- Floor of a humanoid's torso frame; it carries the upper body on the waist yaw unit.
- Datum: yaw axis at the plate's underside, x forward, y left.
- Yaw unit, from below: flange 110 across against the underside, body 90 across passing upward. Six M4 screws on a 102 circle at 30°, 90° and so on, standing 8 into the plate; two 4 mm dowels on the same circle at 60° and 240°, standing 5.5 into the plate.
- Two side plates, 8 thick, stand on top with outer faces at y ±109 and feet from x −22 to 34. Their M4 threads are at x −14, 6 and 26, y ±105.
- A belly cover is screwed to the front at x 62, y ±14, z 5, with M3.
- Loads: 229 N m of yaw torque, 280 N m of tipping, 700 N down.
- Indoors, dry; 100 a year.

Everything above the waist passes through this plate into one ring of screws, so thread depth sets its thickness. The M4 screws stand 8 into its 10 mm, which gives 2 diameters of engagement, enough in 7075-T6. Tipping loads the worst screw with about 4 × 280 / (6 × 0.102) = 1.8 kN.

The two dowels take the yaw torque: 229 / 0.102 = 2.2 kN each, or 179 MPa of shear in a 4 mm pin, so the pins must be hardened.

I mill the plate from 7075-T6, because the 90 mm bore and the dowel holes have to be true to each other. The outline is 218 wide where the side plates stand and tapers toward the front and rear. Two windows of 40 × 28 save weight; 11 mm of metal remains between each of them and the nearest unit screw. The front edge is thick enough for two M3 threads, 7 deep.

The model, in build123d:

```python
"""Base plate. Here z counts from the ground under the robot; the underside, the brief's datum, is at z 1099."""

import math
from typing import NamedTuple
from build123d import *

LEFT, RIGHT = 1, -1
SIDES = (LEFT, RIGHT)
X = Vector(1, 0, 0)
Z = Vector(0, 0, 1)
LEAD_IN = 0.5
DOWEL_FIT = 0.02  # a dowel reamer is this much over or under size
PITCH = {2: 0.4, 2.5: 0.45, 3: 0.5, 4: 0.7, 5: 0.8, 6: 1, 8: 1.25, 10: 1.5, 12: 1.75}
CLEARANCE = {2: 2.4, 2.5: 2.9, 3: 3.4, 4: 4.5, 5: 5.5, 6: 6.6}
BOARD_T = 1.6
TUBE_D = 12
GUIDE_FLANGE_T = 0.5
GUIDE_L = 3
END_BUSH_D = 13.5
END_BUSH_GRIP = 2.5
END_BUSH_GAP = 0.3
SHAFT_BEARING_W = 5
WAVE_SPRING_ROOM = 1.5
SHIELD_HUB_H = 1.5
SHIELD_T = 6
PILOT_H = 2
STANDOFF = 5
CAP_T = 1.4


class Rotary(NamedTuple):
    """A rotary unit along z. Its output face is at 0; depths count from there toward its tail."""
    name: str
    ratio: int
    flange: float
    bolts: float
    screw: float
    angles: tuple
    dowel_angles: tuple
    output: float
    output_bolts: float
    output_screw: float
    output_angles: tuple
    output_dowel: float
    output_dowel_angles: tuple
    pilot: float
    cup: float
    gear: float
    ring: float
    lip: float
    body: float
    shield: float
    stator: float
    rotor: float
    stack: float
    brake: float
    motor_of: str = ""

    core = property(lambda u: u.motor_of or u.name)
    bearing_at = property(lambda u: u.gear + WAVE_SPRING_ROOM - 1)
    brake_d = property(lambda u: u.stator - 1)
    seat = property(lambda u: u.gear + u.lip)
    motor = property(lambda u: u.seat + 1)
    shield_at = property(lambda u: u.motor + u.stack + SHIELD_HUB_H + 0.5)
    bearing_end = property(lambda u: u.shield_at + SHAFT_BEARING_W)
    brake_at = property(lambda u: u.shield_at + SHIELD_T)
    brake_end = property(lambda u: u.brake_at + u.brake)
    shaft_end = property(lambda u: u.brake_end + 0.6)
    board_at = property(lambda u: u.brake_end + 3.4)
    magnet_end = property(lambda u: u.board_at - GUIDE_FLANGE_T - 0.4)
    tube_end = property(lambda u: u.board_at + BOARD_T)
    wide = property(lambda u: u.core == "Large")
    wide_tube_ends = property(lambda u: (GUIDE_FLANGE_T - GUIDE_L - u.board_at - END_BUSH_GAP - END_BUSH_GRIP, PILOT_H + END_BUSH_GRIP))
    cable_hole = property(lambda u: (END_BUSH_D if u.wide else TUBE_D) + 1)
    length = property(lambda u: u.tube_end + STANDOFF + CAP_T)
    collar = property(lambda u: u.flange + 4)
    dowel_length = property(lambda u: 4 * u.screw)
    dowel_end = property(lambda u: (u.dowel_length - u.lip) / 2)
    plug_angle = property(lambda u: u.dowel_angles[1])


LARGE = Rotary("Large", ratio=160, flange=110, bolts=102, screw=4, angles=tuple(range(0, 360, 60)), dowel_angles=(90, 270),
               output=88, output_bolts=76, output_screw=5, output_angles=(*range(-60, 90, 30), *range(120, 270, 30)), output_dowel=5, output_dowel_angles=(90, 270),
               pilot=60, cup=62, gear=32, ring=22, lip=5, body=90, shield=85, stator=82, rotor=50, stack=20, brake=10)
MEDIUM = Rotary("Medium", ratio=160, flange=90, bolts=84, screw=3, angles=(*range(30, 180, 30), *range(210, 360, 30)), dowel_angles=(0, 180),
                output=72, output_bolts=62, output_screw=4, output_angles=(0, 45, 135, 180, 225, 315), output_dowel=4, output_dowel_angles=(90, 270),
                pilot=45, cup=50, gear=27, ring=19, lip=4, body=74, shield=70, stator=68, rotor=40, stack=15, brake=8)
WAIST_YAW_OUT = 1062
RING_T = 10
SHOULDER_OUT = 140
FRAME_T = 8
FRAME_X = 62
FRAME_Y = SHOULDER_OUT - MEDIUM.seat
FRAME_Z0 = WAIST_YAW_OUT + LARGE.seat + RING_T
BASE_SCREWS = (-14, 6, 26)
BELLY_FIXING = 14


def outline(*corners):
    """A polygon through (u, v), or (u, v, radius) where the corner is rounded."""
    with BuildSketch() as sketch:
        Polygon(*[corner[:2] for corner in corners], align=None)
        for u, v, radius in (corner for corner in corners if len(corner) > 2 and corner[2]):
            fillet(sketch.vertices().sort_by_distance((u, v, 0))[0], radius)
    return sketch.sketch


def oblong(u0, u1, v0, v1, radius=0):
    return outline((u0, v0, radius), (u1, v0, radius), (u1, v1, radius), (u0, v1, radius))


def upright(sketch, z0, z1, mode=Mode.ADD):
    """Extrudes a sketch in x and y from z0 to z1."""
    extrude(Plane.XY.offset(z0) * sketch, z1 - z0, dir=Z, mode=mode)


def half_section(*corners):
    """The half section of a round part, through (diameter, z), or (diameter, z, chamfer)."""
    spots, points = [Vector(corner[0] / 2, corner[1]) for corner in corners], []
    for k, (corner, spot) in enumerate(zip(corners, spots)):
        neighbours = (spots[k - 1], spots[(k + 1) % len(spots)])
        points += [spot + (other - spot).normalized() * corner[2] for other in neighbours] if len(corner) > 2 and corner[2] else [spot]
    return Plane.XZ * outline(*[(point.X, point.Y) for point in points])


def turn(*corners, at=(0, 0, 0), way=Z, mode=Mode.ADD):
    revolve(Plane(at, z_dir=way) * half_section(*corners), Axis(at, way), mode=mode)


def sink(spots, way, *corners):
    """Cuts a hole of that half section at each spot."""
    with BuildPart() as hole:
        turn(*corners)
    add([Plane(spot, z_dir=way) * hole.part for spot in spots], mode=Mode.SUBTRACT)


def drill(spots, way, d, depth):
    sink(spots, way, (0, 0), (d, 0), (d, depth), (0, depth))


def ream(spots, way, d, depth, through=False):
    """A fitted bore with a lead-in at its mouth, and at its far end if it goes through."""
    far = [(d, depth - LEAD_IN), (d + 2 * LEAD_IN, depth)] if through else [(d, depth)]
    sink(spots, way, (0, 0), (d + 2 * LEAD_IN, 0), (d, LEAD_IN), *far, (0, depth))


def tap(spots, way, m, depth):
    """A blind thread, with its core hole three pitches deeper."""
    core, floor = m - PITCH[m], depth + 3 * PITCH[m]
    sink(spots, way, (0, 0), (m, 0), (m, depth), (core, depth), (core, floor), (0, floor + 0.3 * core))


def polar(radius, angle):
    return radius * math.cos(math.radians(angle)), radius * math.sin(math.radians(angle))


def spot(frame, *point):
    return (frame * Pos(*point or (0, 0, 0))).position


def heading(frame, way=Z):
    return spot(frame, *way) - frame.position


def bolt_circle(d, angles, z=0, frame=Location()):
    return [spot(frame, *polar(d / 2, angle), z) for angle in angles]


def seat_dowel_holes(unit, frame):
    ream(bolt_circle(unit.bolts, unit.dowel_angles, -unit.seat, frame), -heading(frame), unit.screw + DOWEL_FIT, unit.dowel_end + 0.5)


def unit_seat(unit, frame, thick, bore_depth=None):
    """The bore, threads and dowel holes of the ring that carries a rotary unit."""
    ream([spot(frame, 0, 0, -unit.seat)], -heading(frame), unit.body, bore_depth or thick)
    threads = bolt_circle(unit.bolts, unit.angles, -unit.seat, frame)
    if thick > 4 * unit.screw:
        tap(threads, -heading(frame), unit.screw, 3 * unit.screw)
    else:
        drill(threads, -heading(frame), unit.screw, thick)
    seat_dowel_holes(unit, frame)


DOWN = Rot(180, 0, 0)
WAIST_YAW_UNIT = Pos(0, 0, WAIST_YAW_OUT) * DOWN * Rot(0, 0, 30)


def frame_screws(xs, z):
    return [(x, side * (FRAME_Y - FRAME_T / 2), z) for side in SIDES for x in xs]


z, r = FRAME_Z0 - RING_T, LARGE.collar / 2
with BuildPart() as plate:
    upright(outline((-22, -FRAME_Y, 3), (34, -FRAME_Y, 3), (FRAME_X, -30, 10), (FRAME_X, 30, 10), (34, FRAME_Y, 3), (-22, FRAME_Y, 3), (-r, 28, 30), (-r, -28, 30)), z, FRAME_Z0)
    unit_seat(LARGE, WAIST_YAW_UNIT, RING_T)
    drill(frame_screws(BASE_SCREWS, z), Z, CLEARANCE[4], RING_T)
    for side in SIDES:
        upright(oblong(-14, 26, side * 64, side * 92, 9), z, FRAME_Z0, Mode.SUBTRACT)
        tap([(FRAME_X, side * BELLY_FIXING, z + RING_T / 2)], -X, 3, 7)

result = plate.part
```
